Stiff 4 mm welding wire arcs over a machine from its reel to its feeder. An eye holds it up on the way, and this piece carries the eye.

- Datum: the centre of a vertical 10.1 mm hole through a horizontal round holder, 25 across. A set screw grips what stands in the hole.
- The eye sits 95 mm to the left of the hole and in the same upright plane. It has a 10.1 mm socket, 24 deep, open downward, whose end is 372 mm above the datum.
- The wire passes 14 mm above the socket's end and may pull sideways with 30 N.
- Indoors, with flux dust and spatter.
- One per machine, 400 machines a year.

Both sockets are 10.1 mm and upright, so one 10 mm rod with two bends does it, with nothing to weld. The worst place is where it leaves the holder: 30 N on a lever of 373 mm is 11.2 N m, and a 10 mm round has 98 mm3, so it sees 114 MPa. S355 keeps a factor of three and still bends cold.

The rod starts 14 mm below the datum and so passes right through the holder. It rises to 97 mm, crosses 95 mm to the left and goes on up to 372. Both bends have a centreline radius of 20 mm, which leaves 55 mm straight between them for the bending tool to grip. All of it lies in one plane, but the bends go opposite ways, so the rod is turned over once between them. It is zinc plated against rust.

CAD program (FreeCAD, mm):

```python
"""Guide rod, about the centre of the holder's hole, with y up and the eye's end toward -x."""

import math

import FreeCAD as App
import Part
from FreeCAD import Vector

Y = Vector(0, 1, 0)
ROD_D = 10
ROD_START = -14
ROD_RISE = 97
ROD_CRANK = 95
ROD_TOP = 372
ROD_BEND_R = 20

start = Vector(0, ROD_START, 0)
bend1_start = Vector(0, ROD_RISE - ROD_BEND_R, 0)
bend1_end = Vector(-ROD_BEND_R, ROD_RISE, 0)
bend2_start = Vector(-ROD_CRANK + ROD_BEND_R, ROD_RISE, 0)
bend2_end = Vector(-ROD_CRANK, ROD_RISE + ROD_BEND_R, 0)
end = Vector(-ROD_CRANK, ROD_TOP, 0)

# middle of each bend, measured from its corner
m = ROD_BEND_R * (1 - math.sqrt(0.5))
bend1_mid = Vector(-m, ROD_RISE - m, 0)
bend2_mid = Vector(-ROD_CRANK + m, ROD_RISE + m, 0)

path = Part.Wire([
    Part.LineSegment(start, bend1_start).toShape(),
    Part.Arc(bend1_start, bend1_mid, bend1_end).toShape(),
    Part.LineSegment(bend1_end, bend2_start).toShape(),
    Part.Arc(bend2_start, bend2_mid, bend2_end).toShape(),
    Part.LineSegment(bend2_end, end).toShape(),
])
profile = Part.Wire([Part.makeCircle(ROD_D / 2, start, Y)])
rod = path.makePipeShell([profile], True, False)

result = rod
Part.show(result)
```
